- Inside a sampler's slim tower, this part carries the electronics pod on the left and keeps fingers from a rolling flat cable when the front door is open.
- Datum: the frame's seats (distances run forward from them), the tower's centre line, and the feet.
- Frame: two M3 screws from behind, 34 mm left, at heights 186 and 384 mm.
- Pod: 0.7 kg. Its bosses end 44.2 mm left; M3 screws at 22, 41 and 12 mm forward, heights 215, 384 and 300 mm.
- Leads from the pod pass 21 to 37 mm forward, at heights 318 to 366 mm.
- The flat cable's clamp: one M3 stud, 29.5 mm forward, height 298 mm. From it the cable hangs in a loop, 36 to 46 mm forward, whose other run rises to the moving carriage 3.5 mm left.
- The door brings two magnets to 59.3 mm forward: one 37 mm left at height 182 mm, to hold it shut; one 32 mm left at 296 mm, to be read by a Hall switch behind the part, whose M3 screw sits 9 mm below that magnet.
- Tower casing: inside face 45 mm left at the frame's seats, drawing in to 44.4 mm at the front.
- 3,000 a year.

The door's magnet needs something to hold on, so the guard is steel: one 1.5 mm blank, laser-cut, bent three-sided and painted.

A rear flange 16 mm wide meets the frame. The side, 59 mm deep and 217 mm high, carries the pod and screens the cable on the left. The front leg turns in by 48 mm and stops 0.3 mm short of the door's magnets. It ends at a height of 306 mm. A leg of 33 mm would be enough for the magnet and the switch, but it would stop 11 mm left of the centre line, and the run that rises to the carriage would hang 7.5 mm beyond its edge, open to a finger. So the leg goes on to 4 mm right of the centre line, 7.5 mm past that run, and covers both runs from the front.

Steel would also shield the second magnet, so an 8 mm hole lets its field through to the Hall switch.

An M3 thread in 1.5 mm sheet has three turns. Clinch nuts take the pod, frame and sensor screws instead, and stay put when the pod is removed. The lead port is cut 0.8 mm larger all round than the leads need, for a rubber edging.

CAD program (build123d, mm):

```python
"""Guard. Carries the pod, and keeps fingers from the cable loop. One of the door's magnets holds on it; the other faces the sensor through a hole.

x and y start at the middle of the tower's front, and y runs back, so the frame's seats lie at y = 67; z is the height above the feet's soles."""

from build123d import *

CLINCH_D = 4.2
HALL_REACH = 9
SEAM_Y = 67
DOOR_MAGNETS = {"catch": (-37, 182), "sensor": (-32, 296)}
PLATE_T = 1.5
GUARD_X, GUARD_Y, GUARD_Z0, GUARD_LEG_Z1, GUARD_Z1 = -44.2, 8, 174, 306, 391
GUARD_SCREWS = [(-34, z) for z in (186, 384)]
POD_SCREWS = [(45, 215), (26, 384), (55, 300)]
CABLE_PORT = (30, 46, 318, 366)
LOOP_Y = 26
LOOP_FIXED_Z = 298
LOOP_MOVING_Z = 327
CLAMP_REACH = 11.5
WAYS = {"x": Vector(1, 0, 0), "y": Vector(0, 1, 0), "z": Vector(0, 0, 1)}
PLANES = {"x": Plane.YZ, "y": Plane.XZ, "z": Plane.XY}


def outline(*corners):
    """A closed outline through (u, v) or (u, v, corner radius)."""
    points = [c[:2] for c in corners]
    area = sum(a[0] * b[1] - a[1] * b[0] for a, b in zip(points, points[1:] + points[:1]))
    with BuildSketch() as sketch:
        Polygon(*(points if area > 0 else points[::-1]), align=None)
        for u, v, r in (c for c in corners if len(c) == 3 and c[2]):
            fillet(sketch.vertices().sort_by_distance((u, v, 0))[0], r)
    return sketch.sketch


def rect(u0, u1, v0, v1, r=0):
    return outline((u0, v0, r), (u1, v0, r), (u1, v1, r), (u0, v1, r))


def discs(d, centres=((0, 0),)):
    with BuildSketch() as sketch:
        with Locations(*centres):
            Circle(d / 2)
    return sketch.sketch


def bent(path, t, r):
    """The section of sheet bent at right angles. The path is one face, and the metal lies to its left."""
    ways = [(Vector(b) - Vector(a)).normalized() for a, b in zip(path, path[1:])]
    near, far = [], []
    for point, before, after in zip(path, [None, *ways], [*ways, None]):
        shift = sum((Vector(-w.Y, w.X) * t for w in (before, after) if w is not None), Vector())
        turn = 0 if before is None or after is None else round(before.cross(after).Z)
        near.append((*point, {0: 0, 1: r + t, -1: r}[turn]))
        far.append((point[0] + shift.X, point[1] + shift.Y, {0: 0, 1: r, -1: r + t}[turn]))
    return outline(*near, *far[::-1])


def pad(sketch, axis, start, end, draft=0, mode=Mode.ADD):
    """Extrudes a sketch along an axis; it is true at start and narrows by the draft. Its (u, v) are the two other axes."""
    placed = Pos(WAYS[axis] * start) * PLANES[axis].location * sketch
    return extrude(placed.faces(), abs(end - start), dir=WAYS[axis] * (end - start), taper=draft, mode=mode)


def cut(sketch, axis, start, end, draft=0):
    return pad(sketch, axis, start, end, draft, Mode.SUBTRACT)


def grown(extent, by):
    u0, u1, v0, v1 = extent
    return u0 - by, u1 + by, v0 - by, v1 + by


FIXED_CLAMP, MOVING_CLAMP = ((LOOP_Y + CLAMP_REACH, z) for z in (LOOP_FIXED_Z, LOOP_MOVING_Z))
DOOR_SENSOR, EDGING_T = (DOOR_MAGNETS["sensor"][0], DOOR_MAGNETS["sensor"][1] - HALL_REACH), 0.8

with BuildPart() as guard:
    # The front leg reaches past the cable's moving run
    pad(bent([(-28, SEAM_Y), (GUARD_X, SEAM_Y), (GUARD_X, GUARD_Y), (4, GUARD_Y)], PLATE_T, PLATE_T), "z", GUARD_Z0, GUARD_Z1)
    cut(rect(0, GUARD_Y + 6, GUARD_LEG_Z1, GUARD_Z1), "x", -50, 50)
    cut(rect(*grown(CABLE_PORT, EDGING_T), 5 + EDGING_T) + discs(CLINCH_D, POD_SCREWS) + discs(3, [FIXED_CLAMP]), "x", -50, -40)
    cut(discs(8, [DOOR_MAGNETS["sensor"]]) + discs(CLINCH_D, [DOOR_SENSOR]), "y", GUARD_Y, GUARD_Y + PLATE_T)
    cut(discs(CLINCH_D, GUARD_SCREWS), "y", SEAM_Y - PLATE_T, SEAM_Y)

result = guard.part
```
